On uneven floors the rear wheels of a mobile robot must both stay loaded, so this part carries them and rocks about a central pin. Heights are from the floor, x from the middle.
- Pin: 12 mm, lengthwise, at x = 0, height 80, in a bronze bush 16 outside and 10 long. The blocks that hold it stand 12.5 apart, with a 1 mm washer on each side.
- It rocks 2.5 degrees each way and must stop itself against the flat chassis underside at height 114.
- Wheel bearing blocks, 52 high about height 76, offer M5 threads at x = ±187 and ±208, heights 58 and 94. Wheel centres: x = ±252.5, 33 behind the beam's middle.
- Acetal guides on the chassis at x = ±190, heights 120 to 128, have slots 28 long and 10.4 wide for fore-and-aft forces, up to 158 N a wheel. Below each, the chassis plate has an opening 26 long and 14 wide.
- Motor leads of 6 mm pass at x = ±77, height 76.
- The pin carries 400 N.

Only the pin and the two guides hold this beam, so it must be stiff by itself. Steel is three times as stiff as aluminium at the same 10 mm, which is why it is S355. Bending at the pin is 200 x 0.2525 = 50 N m, about 12 MPa; the slots' ends see about 20.

The outline is laser cut from 12 mm plate, then both faces are milled to 10, so that washers and guides get flat, parallel faces.

A horn 16 wide rises at each guide. Opposed wheel forces make 2 x 158 x 0.2525 = 80 N m, which the horns take as 210 N each; the short bush couldn't. They reach to 138, because one drops 8.3 mm at full rock and must still fill its guide. Lugs near x = 100 meet the chassis at 2.5 degrees. The ends stay at 102, which clears it. Two slots pass the motor leads.

CAD program (build123d, mm):

```python
"""Rocker beam. A horn near each end runs in a guide on the chassis, and takes the wheel's fore-and-aft forces off the pivot. Both faces are milled to size.

y runs to the rear from midway between the axles, so the beam's middle lies at y = 157.
"""

import math
from dataclasses import dataclass, replace
from build123d import *

WHEEL_R, WHEEL_X, WHEEL_Y = 76, 252.5, 190
BLOCK_OUT = -34.5
BLOCK_W = 56
BLOCK_H = 52
CHASSIS_Z = 114
AXLE_BEAM_T = 10
AXLE_BEAM_X = 216
PIVOT_Z = 80
PIVOT_D = 12
ROCK = 2.5
ROCK_LUG_X = 100
HORN_X = 190
HORN_W = 16
HORN_TOP = 138
CUT = Mode.SUBTRACT
X = Vector(1, 0, 0)
Y = Vector(0, 1, 0)
SIDES = (1, -1)
PITCHES = {2.5: 0.45, 3: 0.5, 4: 0.7, 5: 0.8, 6: 1.0}
CLEARANCES = {2.5: 2.9, 2.9: 3.4, 3: 3.4, 4: 4.5, 5: 5.5, 6: 6.6}
CAP_HEADS = {2.5: 4.5, 3: 5.5, 4: 7, 5: 8.5, 6: 10}


def outline(corners, plane=Plane.XY):
    """A face through corners (u, v), or (u, v, radius) where they are rounded."""
    turning = sum(a[0] * b[1] - a[1] * b[0] for a, b in zip(corners, [*corners[1:], corners[0]]))
    with BuildSketch(plane) as sketch:
        Polygon(*[c[:2] for c in (corners if turning > 0 else corners[::-1])], align=None)
        for c in corners:
            if len(c) > 2 and c[2]:
                fillet(sketch.vertices().sort_by_distance(c[:2])[0], c[2])
    return sketch.sketch


def stadium(length, width, plane):
    with BuildSketch(plane) as sketch:
        SlotOverall(length, width)
    return sketch.sketch


def both_sides(half):
    return [*half, *[(-c[0], *c[1:]) for c in reversed(half) if c[0]]]


def facing(origin, normal, x=None):
    return Plane(origin, x_dir=x, z_dir=normal).location


def across(y):
    """The plane square to y at that place, with x and z as its own x and y; it faces -y."""
    return Plane.XZ.offset(-y)


def rod(diameter, z0, z1, places=(Location(),), mode=Mode.ADD):
    with Locations(*[at * Pos(0, 0, (z0 + z1) / 2) for at in places]):
        Cylinder(diameter / 2, abs(z1 - z0), mode=mode)


def turned(profile, at=Location(), mode=Mode.ADD):
    """Revolves a profile of (radius, z) about the place's z."""
    revolve(outline(profile, Plane(at * Plane.XZ.location)), Axis(at), mode=mode)


def seat(diameter, depth, at, lead=0.5):
    """A bore into the face at that place, with a lead-in."""
    r = diameter / 2
    turned([(0, -depth), (r, -depth), (r, -lead), (r + lead, 0), (0, 0)], at, CUT)


@dataclass
class Screws:
    """A set of like screws: grip is what they clamp, way points out of the work, points lie under the heads."""
    head: str
    d: float
    length: float
    grip: float
    way: Vector
    points: list

    @property
    def name(self):
        size = f"{self.d:g}x{self.length:g}"
        lock = "nylon patch" if self.head == "Button" else "thread lock"
        return f"Tapping screw {size}" if self.head == "Tapping" else f"{self.head} screw M{size} with {lock}"

    @property
    def places(self):
        return [facing(p, self.way) for p in self.points]

    @property
    def depth(self):
        return self.length + math.ceil(7 * PITCHES.get(self.d, 0.5)) / 2

    def at(self, place):
        return replace(self, way=(place * Pos(self.way)).position - place.position, points=[(place * Pos(p)).position for p in self.points])

    def threads(self, place=Location()):
        """The tapped holes, as a bought part lists them."""
        moved = self.at(place)
        return [{"male": False, "d": self.d, "pitch": PITCHES[self.d], "from": Vector(p) - moved.way * self.grip, "to": Vector(p) - moved.way * self.depth} for p in moved.points]


def clear(screws, counterbore=0.0):
    """Clearance holes, countersunk or counterbored for the heads."""
    r, head = CLEARANCES[screws.d] / 2, 1.12 * screws.d + 0.05
    rod(2 * r, -screws.grip, 0, screws.places, CUT)
    if screws.head == "Countersunk":
        with Locations(*screws.places):
            Cone(r, head, head - r, align=(Align.CENTER, Align.CENTER, Align.MAX), mode=CUT)
    if counterbore:
        rod(CAP_HEADS.get(screws.d, 5.5) + 0.7, 0, counterbore, screws.places, CUT)


BLOCK_SCREWS = Screws("Cap", 5, 20, AXLE_BEAM_T, X, [(BLOCK_W / 2 + AXLE_BEAM_T, 18 * s, BLOCK_OUT - z) for s in SIDES for z in (10, 31)])


def wheel_place(side, end):
    """side 1 is the left, end 1 the rear; x points to the axle beam."""
    return facing((WHEEL_X * side, WHEEL_Y * end, WHEEL_R), X * side, -Y * end)


AXLE_BEAM_Y = WHEEL_Y - (BLOCK_W + AXLE_BEAM_T) / 2
BEAM_LOW, BEAM_HIGH = WHEEL_R - BLOCK_H / 2, WHEEL_R + BLOCK_H / 2


def axle_beam(end, top):
    """The plate that carries two bearing blocks; top is the left half of its upper edge."""
    y = AXLE_BEAM_Y * end
    with BuildPart() as part:
        extrude(outline(both_sides([(AXLE_BEAM_X, BEAM_LOW, 4), (AXLE_BEAM_X, BEAM_HIGH, 4), *top]), across(y)), AXLE_BEAM_T / 2, both=True)
        for s in SIDES:
            extrude(stadium(110, 22, Plane((105 * s, y, WHEEL_R), X, -Y)), AXLE_BEAM_T, both=True, mode=CUT)
            clear(BLOCK_SCREWS.at(wheel_place(s, end)))
    return part.part


lug, outer, inner = CHASSIS_Z - ROCK_LUG_X * math.tan(math.radians(ROCK)), HORN_X + HORN_W / 2, HORN_X - HORN_W / 2
horn = [(outer, BEAM_HIGH, 3), (outer, HORN_TOP, 3), (inner, HORN_TOP, 3), (inner, BEAM_HIGH, 3)]
with BuildPart() as part:
    add(axle_beam(1, [*horn, (ROCK_LUG_X + 8, BEAM_HIGH, 8), (ROCK_LUG_X, lug), (ROCK_LUG_X - 12, lug), (ROCK_LUG_X - 20, BEAM_HIGH, 8)]))
    seat(PIVOT_D + 4, AXLE_BEAM_T, facing((0, AXLE_BEAM_Y - AXLE_BEAM_T / 2, PIVOT_Z), -Y))

result = part.part
```
